Each wheel of our thrown robot needs a shaft; that makes 480 a year. All distances run outboard from the robot's middle plane, in mm.

- Pulley: hexagon bore, 10 across flats, from 47.5 to 61.5, then a 12 bore to 86.5. It runs in a ball bearing centred at 72. A gear or spacer on it ends at 87. The shaft must be held both ways between 47.5 and 87, and come out outboard.
- Needle bearing for a 15 shaft, without an inner ring: 103 to 115. Lip seal: 115 to 118. Both sit in a hub that is screwed on from outboard; with it off, a 27 hole is open.
- Wheel: seat from 121 on, 15 round with two flats 10.55 apart, narrowing by 1 in 50. A 5 mm pin crosses it at 127.5, square to the flats.

A landing puts 2 kN on the wheel at 132.5. Torque reaches 4.5 N m. Beyond the seal there is mud and water.

The needles run straight on the shaft, so it must be hard: 16MnCr5, turned, case-hardened to 60 HRC and ground to 14.99 mm. It is nickel-plated against mud, except on its journals.

The landing bends it most at the needle bearing's middle, at 109: 2 kN x 23.5 mm = 47 N m, which on 331 mm³ is 142 MPa. At the start of the flats, at 119, it is about 130 MPa. Both are low for this steel.

A collar, 19.5 mm across and 2 thick, seats at 87 and stops inward travel. An E-clip just inboard of the pulley stops the other way, with 0.2 mm of play so that it goes on at any tolerance. The collar does not pass the needle bearing, so the hub comes off first; then, without the clip, the shaft slides out through the 27 mm hole.

The inner end is a hexagon of 9.95 mm, with an 11.97 mm stub beside it for the round bore. The outer end has two flats 10 mm apart, and its round sides taper as the wheel's seat does. The pin's hole is 5.2 mm.

CAD program (CadQuery, mm):

```python
"""Axle. Case-hardened, as the needles run on it; a landing bends it with 140 MPa. Its z counts from the robot's middle plane."""

import math

import cadquery as cq

SIDES = (1, -1)  # left, right
GEAR_Y = 77
GEAR_W = 10
PULLEY_Y = 47.5
E_CLIP_GROOVE = (8, 1.05)
HEX_AF, HEX_D, HEX_PILOT, HEX_END, HEX_PLAY = 10, 11.4, 9.8, 62, 0.05  # the axle's hexagon in the pulley
AXLE_ENDS, STUB_D, COLLAR_D, COLLAR_W, JOURNAL_D = (44.3, 141), 11.97, 19.5, 2, 14.99
END_PLAY = 0.2  # between pulley and E-clip, for the tolerances of pulley, bearing and gear
COLLAR_Y, CLIP_Y = GEAR_Y + GEAR_W, PULLEY_Y - END_PLAY
FLATS_Y = 119
FLATS_D = 14.8
FLATS_AF = 10
PIN_Y = 127.5
PIN_HOLE = 5.2
SEAT_TAPER = 1 / 50

AXLE_INNER = [(HEX_PILOT - 1, AXLE_ENDS[0]), (HEX_PILOT, AXLE_ENDS[0] + 0.5), (HEX_PILOT, PULLEY_Y), (HEX_D, PULLEY_Y + 1), (HEX_D, HEX_END),
              (STUB_D, HEX_END + 0.6), (STUB_D, COLLAR_Y), (COLLAR_D, COLLAR_Y)]
AXLE_OUTER = [(FLATS_D - 2, AXLE_ENDS[1]), (FLATS_D - SEAT_TAPER * (AXLE_ENDS[1] - 2 - FLATS_Y), AXLE_ENDS[1] - 2), (FLATS_D, FLATS_Y),
              (JOURNAL_D, FLATS_Y - 0.4), (JOURNAL_D, COLLAR_Y + COLLAR_W), (COLLAR_D, COLLAR_Y + COLLAR_W)]


def turned(*outline):
    return cq.Workplane("XZ").polyline([(d / 2, z) for d, z in outline]).close().revolve(360, (0, 0, 0), (0, 1, 0))


def round_hexagon(flats, start, end):
    """What is milled off a shaft to leave a hexagon that slides in a hole of these flats."""
    return (
        cq.Workplane("XY", origin=(0, 0, start))
        .circle(COLLAR_D / 2)
        .polygon(6, (flats - HEX_PLAY) / math.cos(math.pi / 6))
        .extrude(end - start)
    )


def ring(outside, bore, length, start=0):
    return cq.Workplane("XY", origin=(0, 0, start)).circle(outside / 2).circle(bore / 2).extrude(length)


(inner, outer), collar = AXLE_ENDS, COLLAR_D / 2
flats = (
    cq.Workplane("XY", origin=(0, 0, FLATS_Y))
    .pushPoints([(0, s * (FLATS_AF / 2 + collar)) for s in SIDES])
    .rect(COLLAR_D, COLLAR_D)
    .extrude(outer - FLATS_Y)
)
pin_hole = cq.Workplane("XZ", origin=(0, collar, PIN_Y)).circle(PIN_HOLE / 2).extrude(COLLAR_D)

result = (
    turned((0, inner), *AXLE_INNER, *AXLE_OUTER[::-1], (0, outer))
    .cut(ring(COLLAR_D, *E_CLIP_GROOVE, CLIP_Y - E_CLIP_GROOVE[1]))
    .cut(round_hexagon(HEX_AF, inner, HEX_END))
    .cut(flats)
    .cut(pin_hole)
)
```
